- Job: grip the wires where they enter a drone's folding arm, so that folding never pulls on the motor plugs further out.
- It sits in a smooth aluminium bore, 23 mm across and 16 mm long, at the arm's root.
- Measured from the bore's axis, two sleeved motor leads of 6 mm lie 6.5 mm to either side, and a 3 mm lamp lead lies 6.5 mm below.
- The leads arrive with their plugs already on, and the plugs are larger than the leads.
- Each fold draws about 30 mm of slack from the body side. The arm side must stay still.
- Rotor vibration, damp air.
- Quantity: 600 a year.

A split metal clamp would need screws inside a 23 mm bore. Rubber can grip by its own squeeze, so this is a plain disc cut from 4 mm EPDM sheet on the laser, with no tool.

- At 23.8 mm the disc is 0.8 mm larger than its bore. That holds it in place and presses it onto the leads.
- The holes are smaller than the leads: 5.5 mm for 6, and 2.7 mm for 3.
- Plugs can't pass such holes, so a 0.6 mm slit runs from each one to the rim. A lead is laid in from the side, and the bore then squeezes the slit shut.
- The motor leads' holes leave 7.5 mm of rubber between them, and 2.6 mm to the rim.

The grip is to be tested by folding the arm repeatedly.

CAD program (CadQuery, mm):

```python
"""Cable clamp, drawn flat about the bore's axis: X is to the side, Y is up and Z runs along the bore.
The Y and Z in the leads' names are the arm's own axes, to the side and up."""

import cadquery as cq

GRIP_D = 23.8
GRIP_T = 4
MOTOR_LEAD_Y, LAMP_LEAD_Z, GRIP_HOLES, GRIP_SLIT = 6.5, -6.5, (5.5, 2.7), 0.6

clamp = cq.Workplane("XY").circle(GRIP_D / 2).extrude(GRIP_T)
for turn, reach, d in ((0, MOTOR_LEAD_Y, GRIP_HOLES[0]), (180, MOTOR_LEAD_Y, GRIP_HOLES[0]), (-90, -LAMP_LEAD_Z, GRIP_HOLES[1])):
    seat = cq.Workplane("XY", origin=(reach, 0, 0))
    hole = seat.circle(d / 2).extrude(GRIP_T)
    slit = seat.box(GRIP_D / 2, GRIP_SLIT, GRIP_T, centered=(False, True, False))  # a lead is laid in with its plug on; the bore squeezes the slit shut
    clamp = clamp.cut(hole.union(slit).rotate((0, 0, 0), (0, 0, 1), turn))

result = clamp
```
